A slipping clutch protects the gears of a robot's flipper. This part is its driven housing: it takes torque from the gearbox's output face and holds the friction stack. 200 a year.

Zero is the outer face of the output bearing's inner ring (25 mm bore), which this part must clamp; outward is positive.
- The output face, 24.99 mm across, lies at +1. Three 4 m6 pins at radius 9 stand 2.2 mm out of it, their last 0.4 mm chamfered; three M3 threads lie between them at radius 8.5. Pin positions scatter by 0.02 mm.
- Fixed screw heads at radii 16 to 22 reach +2.65.
- Stack: 38 mm linings, a 2 mm shaft flange between them, a pressure plate with two tabs 5.6 mm wide and 43.4 mm across, lying 3.6 to 4.4 mm above the stack's seat, a disc spring and an M40 × 1 ring nut. The shaft has a 5.96 mm centring pilot.
- Clamping force 1600 N; slip at 15.5 N m.
- Rotating room: 45 mm diameter, to +14.5.

Torque enters through the pins: 15,500 / 9 = 1720 N in all. Each bears on 4 × 1.6 mm, so 90 MPa if three share it and 270 MPa if one carries it alone. That calls for 7075.

The holes are 4.1 mm, which leaves the thickest m6 pin, 4.012 mm, 0.044 mm each way. Holes of 4.03 mm would leave it 0.009 mm, less than the pins' scatter of 0.02 mm, and the cup could bind. The price is a little play, up to 0.1 mm at the pins.

A 25.04 mm recess centres the cup, and its 27.2 mm rim clamps the inner ring. The recess is 1.2 mm deep, because the output face stands 1 mm out of the ring: with a depth of 1 mm the cup could seat on that face, and a ring that is 0.12 mm narrow, as its tolerance allows, would stay loose. At 1.2 mm even that ring is clamped, with 0.08 mm left over the face.

The cup widens to 44 mm only from +3, which clears the fixed heads by 0.35 mm. It ends at +14, inside the room. The floor lies at +5; its screws are countersunk so that the lining lies flat, and a 6 mm hole takes the shaft's pilot.

Two 6 mm slots, 6.5 mm deep, hold the plate's tabs, so both linings carry torque and none reaches the nut.

It is bored and threaded from the open end, then turned round for the recess.

The model, in CadQuery:

```python
"""Clutch cup."""

import cadquery as cq

FIT = 0.04
LEAD_IN = 0.4
CLEARANCE = {2.5: 2.9, 3: 3.4, 4: 4.5, 5: 5.5}
FACE_BEARING = (25, 32, 4)
FACE_SHOULDER = 27.2
CASE_D = 44
MODULE = 0.5
SUN_TEETH = 18
ORBIT = MODULE * SUN_TEETH
CARRIER_R = 8.5
CUP_Y = 71
CUP_FLOOR_Y = 76
CUP_END_Y = 85
CUP_THREAD = 40
CUP_SLOT = 6
CUP_SLOT_DEPTH = 6.5
SHAFT_PILOT = 6

CUP_RELIEF = 4.5
CUP_RECESS = 1.2  # the output face stands 1 out of the bearing's inner ring, and mustn't keep the rim off it
CUP_PIN_HOLE = 4.1  # room for the scatter of the three planet pins, ISO 8734 4 m6, which are pressed into the carrier and drive the cup

floor, length, pilot = CUP_FLOOR_Y - CUP_Y, CUP_END_Y - CUP_Y, FACE_BEARING[0] + FIT
rim_chamfer = (FACE_SHOULDER - pilot) / 8  # a quarter of the narrow rim's width

# Half section, with the chamfers drawn in
profile = [
    (pilot / 2, rim_chamfer),
    (pilot / 2 + rim_chamfer, 0),
    (FACE_SHOULDER / 2 - rim_chamfer, 0),
    (FACE_SHOULDER / 2, rim_chamfer),
    (FACE_SHOULDER / 2, 3),
    (CASE_D / 2 - LEAD_IN, 3),
    (CASE_D / 2, 3 + LEAD_IN),
    (CASE_D / 2, length - LEAD_IN),
    (CASE_D / 2 - LEAD_IN, length),
    (CUP_THREAD / 2 + LEAD_IN, length),
    (CUP_THREAD / 2, length - LEAD_IN),
    (CUP_THREAD / 2, floor + CUP_RELIEF),
    (CUP_THREAD / 2 + 0.2, floor + CUP_RELIEF),
    (CUP_THREAD / 2 + 0.2, floor),
    (SHAFT_PILOT / 2 + LEAD_IN, floor),
    (SHAFT_PILOT / 2, floor - LEAD_IN),
    (SHAFT_PILOT / 2, CUP_RECESS + LEAD_IN),
    (SHAFT_PILOT / 2 + LEAD_IN, CUP_RECESS),
    (pilot / 2, CUP_RECESS),
]
cup = cq.Workplane("XZ").polyline(profile).close().revolve(360, (0, 0, 0), (0, 1, 0))

# Planet pin holes, and countersunk holes for ISO 10642 M3
cup = (
    cup.copyWorkplane(cq.Workplane("XY", origin=(0, 0, floor)))
    .polarArray(ORBIT, 0, 360, 3)
    .hole(CUP_PIN_HOLE)
    .polarArray(CARRIER_R, 60, 360, 3)
    .cskHole(CLEARANCE[3], 6.8, 90)
)

# Slot across the rim
slot = cq.Workplane("XY", origin=(0, 0, length - CUP_SLOT_DEPTH)).box(
    CUP_SLOT, CASE_D + 2, CUP_SLOT_DEPTH, centered=(True, True, False)
)
result = cup.cut(slot)
```
